- Lower front wall of the hull of a tracked cargo platform, behind its winch.
- Datum: x from the centre line, z from the floor.
- The winch's feet, 16 mm wide and centred on their bolts, sit on the front face. M10 bolts pass through at x = ±84, z = 246 and 322.
- A steel channel behind it, z = 224 to 344, takes the winch's 11 kN pull through the same bolts.
- The edges are welded to corner uprights, 20 mm wide, whose outer faces are at x = ±300.
- A brace of 20 mm square tube, 2 mm thick and sloping at 26°, is welded to the front face in front of each upright, at x = ±290, z = 247, and pushes or pulls with up to 6 kN.
- Below is a sill whose top is at z = 200. Above, a thin sheet begins at z = 360.
- The front shows the platform's tread pattern, raised 1.3 mm. The shop has only plain sheet, and a turret punch.
- Rain, mud and stones.
- 30 a year.

The channel takes the winch's pull, so this plate is only clamped between it and the feet. Its own work is to close the hull and to pass the braces' push and pull to the uprights directly behind. S235 sheet 2 mm thick does that. A push bears straight on the upright. A pull goes through the weld at the plate's outer edge, where brace, plate and upright are flush. So that weld must run unbroken from z = 227 to 267, and take in all three where the brace's foot stands, from z = 236 to 258. On those 22 mm alone, with a 2 mm throat, 6 kN makes 136 MPa, against a design strength of 208 for a fillet weld in S235. The brace's middle is 10 mm inside the weld, so the pull also bends the brace by 60 N m: with the pull itself, that makes 127 MPa in its wall, which S235 bears too.

It is 600 mm wide, to the outer faces of the uprights, and 162 mm high. It starts at z = 198, so that it laps the sill by 2 mm, and ends where the upper sheet begins.

The turret punches four 11 mm holes for the M10 bolts and embosses the tread, one crossed lentil at a time, with a single small tool. A lentil under a foot would make the winch rock, so none is centred within 21 mm of the two lines of bolts. The outer 32 mm at each end are also kept free, where braces and uprights are welded.

The part in FreeCAD (millimetres):

```python
"""Winch plate, drawn lying flat: x from the centre line, y up from its lower edge (198 above the floor), z forward from its back face."""

import FreeCAD as App
import Part
from FreeCAD import Vector

TUBE = 20
FRAME_W = 600
HALF_W = FRAME_W / 2
CLEAR = {4: 4.5, 8: 9, 10: 11, 16: 17}  # clearance holes by thread
LENTIL_L, LENTIL_W, LENTIL_H, LENTIL_PITCH = 23, 4, 1.3, 48  # embossed in plain sheet instead of rolled
WALL_T, WALL_BOTTOM, WALL_TOP = 2, 198, 360
WINCH_Z = 284
WINCH_FEET = (168, 76)

WINCH_BOLTS = [(a * WINCH_FEET[0] / 2, b * WINCH_FEET[1] / 2) for a in (-1, 1) for b in (-1, 1)]


def lentils(x0, x1, y0, y1, edge):
    """The crossed pattern, centred in a field, as (x, y, angle)."""
    step = LENTIL_PITCH / 2
    nx, ny = (int((b - a - 2 * edge) / step) + 1 for a, b in ((x0, x1), (y0, y1)))
    return [((x0 + x1) / 2 + (i - (nx - 1) / 2) * step, (y0 + y1) / 2 + (j - (ny - 1) / 2) * step, 45 if j % 2 else 135)
            for j in range(ny) for i in range(nx) if (i + j) % 2 == 0]


def embossed(plain, thickness, places):
    """Raises a lentil at each place on the sheet's top, hollow from its underside."""
    origin, up = Vector(0, 0, 0), Vector(0, 0, 1)
    top_r = LENTIL_W / 2
    base_r = top_r + LENTIL_H
    straight = LENTIL_L - LENTIL_W
    x = straight / 2

    profile = Part.makePolygon([
        Vector(-x, -base_r, 0),
        Vector(-x, base_r, 0),
        Vector(-x, top_r, LENTIL_H),
        Vector(-x, -top_r, LENTIL_H),
        Vector(-x, -base_r, 0),
    ])
    middle = Part.Face(profile).extrude(Vector(straight, 0, 0))
    half_cone = Part.makeCone(base_r, top_r, LENTIL_H, origin, up, 180)
    right = half_cone.rotated(origin, up, -90).translated(Vector(x, 0, 0))
    left = half_cone.rotated(origin, up, 90).translated(Vector(-x, 0, 0))
    lentil = middle.fuse([right, left]).removeSplitter()

    hollows = [lentil.rotated(origin, up, a).translated(Vector(px, py, 0)) for px, py, a in places]
    raised = [hollow.translated(Vector(0, 0, thickness)) for hollow in hollows]
    return plain.fuse(raised).cut(hollows)


WALL_HOLES = [(x, WINCH_Z + z - WALL_BOTTOM) for x, z in WINCH_BOLTS]
WALL_LENTILS = [(x, y, a) for x, y, a in lentils(-HALF_W, HALF_W, 0, WALL_TOP - WALL_BOTTOM, edge=20)
                if abs(abs(x) - WINCH_FEET[0] / 2) > 21 and abs(x) < HALF_W - TUBE - 12]
width = FRAME_W
length = WALL_TOP - WALL_BOTTOM
thickness = WALL_T
holes = WALL_HOLES
hole_d = CLEAR[10]
pattern = WALL_LENTILS

part = Part.makeBox(width, length, thickness, Vector(-width / 2, 0, 0))
part = part.cut([Part.makeCylinder(hole_d / 2, thickness + 2, Vector(x, y, -1)) for x, y in holes])

result = embossed(part, thickness, pattern)
Part.show(result)
```
